- Holds down and preloads the upper tapered bearing of a vertical shaft, and carries the shaft's seal.
- Datum: the housing's top face. The housing offers an M180x2 thread to 10 mm deep, a shoulder at 14 mm and a 165 mm H7 bore below. A brass-tipped M6 screw in the housing bears on the ring's thread 7 mm down and locks it once set.
- Bearing cup: 165 mm outside, its back 24 mm down. Its cage needs a space 154 mm across and 5 mm deep.
- Setting range: 1 mm up or down.
- Lip seal 120 x 150 x 12 mm on a 120 mm shaft. A dial turns 11 mm above the datum.
- Grease arrives in a ring channel round the bore, 21 to 27 mm down, and must reach the bearing at any setting.
- Upward thrust about 2 kN, plus preload. Oil mist outside.
- 600 a year.

Preload has to be set finely, which a screwed ring does without shims. It is turned from C45 and blackened.

The thread is 12 mm long, followed by a pilot that fits the 165 mm bore with 0.08 mm of play and carries an O-ring. The ring's end presses on the cup at 24 mm. With 2 mm between its shoulder and the housing's, it can travel the full 1 mm inward.

The seal sits in a collar 160 mm in diameter that rises 8 mm above the face. That leaves 3 mm under the dial, or 2 mm at the outer end of the travel.

Four radial holes of 2 mm, 22 mm down, lead grease from the channel into the cage space. They stay open to the channel over the whole travel. Two 5 mm holes in the face take a pin spanner.

CAD program (CadQuery, mm):

```python
"""Upper retainer."""

import cadquery as cq

UPPER_BEARING = (120, 165, 29, 23)
UPPER_CAGE = (154, 5)
OUTPUT_SEAL = (120, 150, 12)
PILOT_PLAY = 0.08
CHAMFER = 1
BREAK = 0.5
LARGE_PORT = (180, 2, UPPER_BEARING[1])
THREAD_L = 12
PLUG_L = 24
GROOVE_W = 4
GROOVE_DEPTH = 2.4
GROOVE_MID = 6
FEED_D = 2
FEED_L = 7
COLLAR_D, COLLAR_H, SEAL_LEDGE = 160, 8, 2
PIN_D = 5
PIN_DEPTH = 5
UPPER_PIN_R = 84.5


def plug_profile(thread, pitch, bore):
    """The outside of a retainer or ring, from its inner end up to its face at z = 0."""
    r, pilot, lead = thread / 2, (bore - PILOT_PLAY) / 2, 0.75 * pitch
    groove_r, groove_z = bore / 2 - GROOVE_DEPTH, GROOVE_MID - PLUG_L
    return [
        (bore / 2 - BREAK, -PLUG_L),
        (pilot, BREAK - PLUG_L),
        (pilot, groove_z - GROOVE_W / 2),
        (groove_r, groove_z - GROOVE_W / 2),
        (groove_r, groove_z + GROOVE_W / 2),
        (pilot, groove_z + GROOVE_W / 2),
        (pilot, -THREAD_L),
        (r - lead, -THREAD_L),
        (r, lead - THREAD_L),
        (r, -BREAK),
        (r - BREAK, 0),
    ]


def plug(size, *inside):
    """A threaded plug with its O-ring groove; inside runs from the face round to the inner end."""
    return (
        cq.Workplane("XZ")
        .polyline([*plug_profile(*size), *inside])
        .close()
        .revolve(360, (0, 0), (0, 1))
    )


def seal_seat(seal, top, cage):
    r, floor = seal[1] / 2, top - seal[2]
    return [
        (r + BREAK, top),
        (r, top - 2 * BREAK),
        (r, floor),
        (r - SEAL_LEDGE, floor),
        (r - SEAL_LEDGE, cage[1] - PLUG_L),
        (cage[0] / 2, cage[1] - PLUG_L),
        (cage[0] / 2, -PLUG_L),
    ]


COLLAR = [(COLLAR_D / 2, 0), (COLLAR_D / 2, COLLAR_H - CHAMFER), (COLLAR_D / 2 - CHAMFER, COLLAR_H)]

retainer = plug(LARGE_PORT, *COLLAR, *seal_seat(OUTPUT_SEAL, COLLAR_H, UPPER_CAGE))

feed_hole = (
    cq.Workplane("YZ", origin=(LARGE_PORT[2] / 2, 0, FEED_D - PLUG_L))
    .circle(FEED_D / 2)
    .extrude(-FEED_L)
)
for angle in range(0, 360, 90):
    retainer = retainer.cut(feed_hole.rotate((0, 0, 0), (0, 0, 1), angle))

retainer = (
    retainer.copyWorkplane(cq.Workplane("XY"))
    .polarArray(UPPER_PIN_R, 0, 360, 2)
    .cskHole(PIN_D, PIN_D + 2 * BREAK, 90, depth=PIN_DEPTH)
)

result = retainer
```
